On a robot's wrist, a cable hangs in a loop and plugs into the side of a slip ring. The loop's pull must not reach the plug. Datum: the ring's axis and the flat rear face of its lug; x runs outward along the lug.

The lug is 18 mm wide and ends at x = 37, with two M3 threads, 6 mm deep, at x = 33, y = ±5. Behind that face a flange 52 mm across turns with the hand. The cable's centre line leaves the socket 6 mm in front of the face, and the plug ends at about x = 67. The sleeved cable is 8 mm thick. Allow for jerks of 10 N in any direction as the wrist swings. Cleanroom air, no fluids. We build 300 robots a year with one each.

The cable has to be tied beyond its plug, so a flat tongue runs out from the lug and holds it at x = 85, about 18 mm past the plug's end.

I cut it from 3 mm stainless 304 by laser; it needs no bend. It starts at x = 28, which leaves 2 mm to the turning flange. The root is 20 mm wide for the two screws and tapers to 12 mm. Near the end a waist, 8 mm wide and 6 mm long, keeps the tie from sliding either way.

A 10 N jerk square to the plate acts 52 mm from the screws. The section through their holes is 13.2 mm wide, so the stress is 520 / (13.2 × 3² / 6) = 26 MPa. The holes are drilled in a jig and the edges tumbled for the cable's sake.

CAD program (build123d, mm):

```python
"""Line bracket. It takes the pull of the wrist's loop off the plug; the tie lies in its waist"""

from collections import namedtuple
from build123d import *

CLEAR = {3: 3.4, 4: 4.5, 5: 5.5, 6: 6.6, 8: 9, 10: 11, 16: 17.5}
POINT = 0.3  # length of a drill's point, in diameters
WAYS = {"+X": (1, 0, 0), "-X": (-1, 0, 0), "+Y": (0, 1, 0), "-Y": (0, -1, 0), "+Z": (0, 0, 1), "-Z": (0, 0, -1)}
MIDDLE = ((0, 0),)


def face(way, x=0, y=0, z=0):
    """The plane through a point that looks the given way. Its x is the piece's x, or the piece's y on an end face."""
    return Plane((x, y, z), x_dir=(0, 1, 0) if "X" in way else (1, 0, 0), z_dir=WAYS[way])


def grid(xs, ys):
    return [(x, y) for x in xs for y in ys]


def both(size):
    return -size, size


def outline(points):
    """A flat face through corners (x, y), or (x, y, radius) where they are rounded."""
    flat = Face(Wire.make_polygon([p[:2] for p in points]))
    for x, y, radius in (p for p in points if len(p) == 3):
        flat = flat.fillet_2d(radius, [flat.vertices().sort_by_distance((x, y, 0))[0]])
    return flat if flat.normal_at().Z > 0 else -flat


def revolved(profile, at=Plane.XY):
    """A profile (radius, height) revolved about the plane's z."""
    return Solid.revolve(outline(profile).moved(Plane.XZ.location), 360, Axis.Z).moved(at.location)


def cut(*solids):
    add(list(solids), mode=Mode.SUBTRACT)


class Drilled(namedtuple("Drilled", "name at d depth spots over", defaults=(MIDDLE, 0))):
    def solids(self):
        r = self.d / 2
        tool = revolved([(0, -self.depth - POINT * self.d), (r, -self.depth), (r, self.over), (0, self.over)])
        return [tool.moved(at) for at in places(self)]


def places(feature, lift=0):
    return [feature.at.location * Pos(x, y, lift) for x, y in feature.spots]


def features(*listed):
    return {f.name: f for f in listed}


def machine(cuts):
    for feature in cuts.values():
        cut(*feature.solids())


PANEL = 3
RING_LUG = 37
RING_TIE = 85
LINE_BRACKET_SCREWS = grid([RING_LUG - 4], both(5))
LINE_BRACKET_CUTS = features(Drilled("screws", face("+Z", z=PANEL), CLEAR[3], PANEL + 1, LINE_BRACKET_SCREWS))

half = [(RING_LUG - 9, 10, 2), (RING_LUG + 2, 10, 4), (RING_TIE - 3, 6), (RING_TIE - 3, 4), (RING_TIE + 3, 4), (RING_TIE + 3, 6), (RING_TIE + 6, 6, 1.5)]
with BuildPart() as bracket:
    with BuildSketch():
        add(outline(half + [(p[0], -p[1], *p[2:]) for p in half[::-1]]))
    extrude(amount=PANEL)
    machine(LINE_BRACKET_CUTS)

result = bracket.part
```
